An upright post in a vacuum chamber stands in a blind socket with only 0.06 mm of play. Flakes of metal film fall from above, and in that gap they would jam the post when it is next pulled out. A cover for the socket's mouth is wanted.

- The post is ground steel, 7.94 mm in diameter. The cover should stay on it by itself and come out with it.
- The socket's mouth is 8 mm wide. It opens into a round recess, 25 mm wide and 1 mm deep, in the top of a 38 mm head.
- A flat on the post, 0.67 mm deep, runs from its foot to 4 mm above the recess's floor. Air from the socket escapes along it and must still get out.
- The cover carries no load, and may not scratch the post or give off gas in high vacuum.
- One is used in each machine, 40 a year.

What is needed is a soft ring that grips the post and lies over the gap. I turn it from PTFE rod, which is clean in vacuum and can't mark ground steel.

The bore is 7.85 mm, so it stretches by 0.09/7.85 = 1.1% over the post and holds by its own spring, without a screw. It can be pushed along by hand until it meets the recess's floor.

At 20 mm across it covers the 8 mm mouth widely and drops into the 25 mm recess with 2.5 mm to spare all round. It is 3 mm thick. The post's flat ends 4 mm above the recess's floor, 1 mm over the ring, so the socket still breathes along the flat. A ring thicker than 4 mm would close that way out. The small opening left at the flat is the price of the vent.

The part in FreeCAD (millimetres):

```python
"""Post washer."""

import FreeCAD as App
import Part
from FreeCAD import Vector

ROD_D = 8
POST_WASHER = (20, 3)


def bore(shape, d, z0, z1):
    return shape.cut(Part.makeCylinder(d / 2, z1 - z0, Vector(0, 0, z0)))


def turned(*profile):
    """A profile of (radius, z), revolved."""
    points = [Vector(r, 0, z) for r, z in profile]
    face = Part.Face(Part.makePolygon(points + points[:1]))
    return face.revolve(Vector(0, 0, 0), Vector(0, 0, 1), 360)


def rod(d, z0, z1, edge=0.5):
    """A round bar with both ends chamfered."""
    return turned((0, z0), (d / 2 - edge, z0), (d / 2, z0 + edge), (d / 2, z1 - edge), (d / 2 - edge, z1), (0, z1))


washer = rod(POST_WASHER[0], 0, POST_WASHER[1], 0.3)
washer = bore(washer, ROD_D - 0.15, 0, POST_WASHER[1])

result = washer
Part.show(result)
```
